- Forms the tail of a sprung drive key: it guides the spring, takes its push and limits the key's travel to 50 mm.
- Datum: the key's rear face, which has an M6 thread 12 mm deep. All distances run rearward with the key fully out.
- The parts slide in a 15 mm bore that is open only at the rear, so the pin must be tightened from there.
- A hardened washer (14 × 8 × 1 mm) and a rubber buffer (13 × 8 × 16 mm) sit next to the key and must stay captive.
- The spring, 14 mm outside and of 1.3 mm wire, is 97.5 mm long when fitted. It pushes with 16 to 42 N.
- A fixed stop lies 114.5 mm from the datum.
- Peak pull about 600 N, when a released key lands on its buffer.
- Light grease; 1,500 a year.

One turned pin does all three jobs, in free-cutting steel because the stresses are low. At the 4.6 mm thread relief, 600 / 16.6 = 36 MPa.

From the key backward come an M6 thread, then a 7.9 mm neck 17 mm long, exactly the buffer and washer together. A flange 14.5 mm across and 3 mm thick follows. It backs the buffer, takes the spring on its other side and runs in the bore with 0.25 mm all round.

The 10 mm stem behind it is 44.5 mm long. It fills the spring's 11.4 mm inside to within 0.7 mm, since a spring this long and slim would buckle. Its end lies 64.5 mm from the key, so it meets the fixed stop after 114.5 − 64.5 = 50 mm.

A 5 mm hexagon socket in that end takes a long key through the bore. A slightly deeper drilled hole gives the broach's chips somewhere to go.

CAD program (build123d, mm):

```python
"""Guide pin.

z = 0 is the stem's free end, and z runs forward, toward the key, whose rear face (the datum) is at z = 64.5.
SEAT_AT, NOSE_AT and the places worked out from them are stations along the spindle; the datum is station 530.
"""

import math
from collections import namedtuple
from build123d import *

Step = namedtuple("Step", "d to lead trail pitch ground taper", defaults=(0, 0, 0, False, 1))
Turned = namedtuple("Turned", "start outside inside", defaults=((),))
Thread = namedtuple("Thread", "d pitch clearance")
EDGE, LEAD_IN, THREAD_LEAD = 0.3, 0.5, 0.7
RELIEF = 2
M6 = Thread(6, 1, 6.6)
SEAT_AT = 410.5
NOSE_AT = 530
KEY_TRAVEL = 50
SEAT_THICK, SEAT_NOSE, GUIDE_D, GUIDE_FLANGE_D, GUIDE_FLANGE, GUIDE_SOCKET, GUIDE_SOCKET_DEPTH = 2, 3, 10, 14.5, 3, 5, 4
BUFFER_LENGTH = 16
STOP_WASHER_THICK = 1
GUIDE_NECK_D = 7.9
GUIDE_THREAD = 10
BUFFER_AT = NOSE_AT - STOP_WASHER_THICK - BUFFER_LENGTH
SPRING_START, SPRING_END = SEAT_AT + SEAT_THICK, BUFFER_AT - GUIDE_FLANGE
GUIDE_START = SPRING_START + SEAT_NOSE + KEY_TRAVEL
GUIDE_PIN = Turned(GUIDE_START, [
    Step(GUIDE_D, SPRING_END, lead=LEAD_IN), Step(GUIDE_FLANGE_D, BUFFER_AT, EDGE, EDGE), Step(GUIDE_NECK_D, NOSE_AT, trail=EDGE),
    Step(4.6, NOSE_AT + RELIEF), Step(M6.d, NOSE_AT + GUIDE_THREAD, trail=THREAD_LEAD, pitch=M6.pitch)])


def contour(start, steps, side):
    """(r, z) along the outside (side 1) or the bore (side -1) of a turned piece."""
    points, z = [], 0
    for step in steps:
        r, end = step.d / 2, step.to - start
        points += [(r - side * step.lead, z), (r, z + step.taper * step.lead), (r, end - step.taper * step.trail), (r - side * step.trail, end)]
        z = end
    return [p for k, p in enumerate(points) if k == 0 or math.dist(p, points[k - 1]) > 1e-6]


def length_of(piece):
    return (piece.outside or piece.inside)[-1].to - piece.start


def half_section(piece):
    """What is revolved: the metal between outside and bore, or the bore alone if no outside is given."""
    axis = [(0, 0), (0, length_of(piece))]
    bore = contour(piece.start, piece.inside, -1) if piece.inside else axis
    skin = contour(piece.start, piece.outside, 1) if piece.outside else axis
    with BuildSketch(Plane.XZ) as section:
        Polygon(*skin, *reversed(bore), align=None)
    return section.sketch


def rear_face(z=0):
    """A face that looks to the rear; its x is the piece's."""
    return Plane((0, 0, z), x_dir=(1, 0, 0), z_dir=(0, 0, -1))


with BuildPart() as pin:
    revolve(half_section(GUIDE_PIN), Axis.Z)
    with BuildSketch():
        RegularPolygon(GUIDE_SOCKET / 2, 6, major_radius=False)
    extrude(amount=GUIDE_SOCKET_DEPTH, mode=Mode.SUBTRACT)
    with Locations(rear_face()):
        Hole(GUIDE_SOCKET / 2 + 0.05, GUIDE_SOCKET_DEPTH + 2)

result = pin.part
```
